The compressor of a bench chiller stands on rubber mounts and rocks when it starts. This pipe brings it refrigerant vapour from a vessel on the floor above. Positions in mm: x right, y back, z up.
- Compressor socket: mouth at (72, 548, 170), opening backwards.
- Vessel socket: mouth at (-22, 553, 302), opening downwards, above a 22 hole in the deck (underside z = 274.8).
- Sockets of 9.7 bore, 8 deep, torch brazed.
- The compressor is 148 × 174 in plan with 73 corner radii, centred at (14, 478), with its top at z = 240. Side wall at x = 121, rear wall at y = 588. Another pipe, 8 in diameter, rises at (102, 502).
- 6 of foam all round.
- 9 g/s of vapour at 25 kg/m³, with oil in it.
- 1,500 a year.

A short pipe straight up to the vessel would be stiff, and each start would work its brazed joints. I give it a loop: 80 mm down behind the compressor, out to the side, 162 mm up, across under the deck and up through its hole. That makes about 470 mm of pipe to share the movement.

Soft copper of 9.52 × 0.7 mm fits the sockets, and over its foam it is 21.5 mm, just inside the 22 mm hole. All five bends are right angles at 19 mm radius, so one bender tool makes them. The first leaves 11 mm straight, 8 of it in the socket, and the foam still clears the rear wall by 7 mm.

The loop's low point can collect oil. At 7 m/s the vapour should sweep it on; that is to be tested at light load.

The part in build123d (millimetres):

```python
"""Vapour line."""

from build123d import *

Y = Vector(0, 1, 0)
Z = Vector(0, 0, 1)
CUT = Mode.SUBTRACT
TUBE = 9.52
TUBE_WALL = 0.7
LAP = 8
SUCTION = Vector(72, 548, 170)
ACCUMULATOR = Vector(-22, 553, 302)
DECK_Z = 276
SUCTION_R = 19
UNDER_DECK = DECK_Z - 20
VAPOUR_LINE = [SUCTION - Y * LAP, (SUCTION.X, 570, SUCTION.Z), (SUCTION.X, 570, 90), (102, 527, 90), (102, 527, UNDER_DECK - 4),
               (ACCUMULATOR.X, ACCUMULATOR.Y, UNDER_DECK - 4), ACCUMULATOR + Z * LAP]


def tube(path, d, bore):
    with BuildPart() as pipe:
        with BuildSketch(Plane(path @ 0, z_dir=path % 0)):
            Circle(d / 2)
            Circle(bore / 2, mode=CUT)
        sweep(path=path)
    return pipe.part


def route(points, r, short=0):
    """A centre line with rounded corners, which may stop short of its ends."""
    with BuildLine() as line:
        FilletPolyline(*points, radius=r) if len(points) > 2 else Line(*points)
    path = line.wire()
    return path.trim(short / path.length, 1 - short / path.length) if short else path


points = VAPOUR_LINE
d = TUBE
r = SUCTION_R

result = tube(route(points, r), d, d - 2 * TUBE_WALL)
```
